We need the front ring that clamps a key switch in a dashboard and trims the hole. Take the front of the switch's nose as zero. The nose carries an M22 × 1 thread, full from 0.7 to 6.1 mm back, and a shoulder at 7.6 mm. Two flats, 20 mm apart, cut through the thread and keep the switch from turning in the panel. Between shoulder and ring lie a seal, 1.3 mm thick when squeezed, and a panel of 1 to 2 mm with a 22.3 mm hole, 20.2 mm across its two flats. The lock's 19 mm head turns in the middle and reaches 2 mm in front of the nose, so leave it open.

Fitters use a hook spanner with a 4 mm tooth, but the front face should look plain. Stay within 35 mm diameter and 8 mm in front of the panel. Expect splashes, dust and key scratches. Quantity: 100,000 a year.

A visible ring with notches, at this quantity, suits a zinc die casting with chrome plating. The thread is cut after casting.

The ring is 6.3 mm long. On a 2 mm panel its rear face sits 7.6 − 1.3 − 2 = 4.3 mm behind the nose's front, which leaves 3.6 mm of full thread engaged and hides the rest. The nose's flats interrupt that thread over about a quarter of the circle. The outside is 29.5 mm, well over the hole.

A 26.4 mm collar stands 0.9 mm behind the outer rim, so the clamping force falls on a ring close round the hole. Four notches, 4.2 mm wide, open to the rear and the side. The hook reaches them from the edge, the front stays whole, and the die needs no slide for them. The face slopes back 0.8 mm from a 24 mm circle to a rounded edge.

The model, in FreeCAD:

```python
"""Bezel. z runs back from the ring's own front face, which stands 1 mm (1 mm panel) to 2 mm (2 mm panel) in front of the nose."""

import math

import FreeCAD as App
import Part
from FreeCAD import Vector

DRAFT = 1
EDGE = 0.4
NOSE_D = 22
WALL = 2
BEZEL_D, BEZEL_L, COLLAR_D, COLLAR_END = 29.5, 5.4, 26.4, 6.3
CROWN_D, CROWN_H = 24, 0.8
NOTCHES, NOTCH_W, NOTCH_Z, NOTCH_ANGLE = 4, 4.2, 2, 54


def rims(shape, radius):
    return [e for e in shape.Edges
            if isinstance(e.Curve, Part.Circle) and abs(e.Curve.Radius - radius) < 1e-4]


bore, outer, collar = NOSE_D / 2, BEZEL_D / 2, COLLAR_D / 2
profile = [(bore, 0), (CROWN_D / 2, 0), (outer, CROWN_H), (outer - 0.1, BEZEL_L),
           (collar, BEZEL_L), (collar - 0.05, COLLAR_END), (bore, COLLAR_END), (bore, 0)]
wire = Part.makePolygon([Vector(x, 0, z) for x, z in profile])
bezel = Part.Face(wire).revolve(Vector(0, 0, 0), Vector(0, 0, 1), 360)
bezel = bezel.makeFillet(EDGE, rims(bezel, collar - 0.05))  # end of the collar
bezel = bezel.makeFillet(EDGE, rims(bezel, outer - 0.1))  # shoulder
bezel = bezel.makeFillet(2 * EDGE, rims(bezel, outer))  # crown

# for a hook spanner
depth = BEZEL_L - NOTCH_Z
inset = depth * math.tan(math.radians(1.5 * DRAFT))
notch = Part.makeWedge(0, 0, -NOTCH_W / 2, -NOTCH_W / 2 + inset, inset,
                       WALL, depth, NOTCH_W / 2, NOTCH_W / 2 - inset, WALL - inset)
notch.rotate(Vector(0, 0, 0), Vector(1, 0, 0), -90)  # narrows towards the front
notch.translate(Vector(collar + 0.05, 0, BEZEL_L))
notches = [notch.rotated(Vector(0, 0, 0), Vector(0, 0, 1), NOTCH_ANGLE + i * 360 / NOTCHES)
           for i in range(NOTCHES)]

result = bezel.cut(notches)
Part.show(result)
```
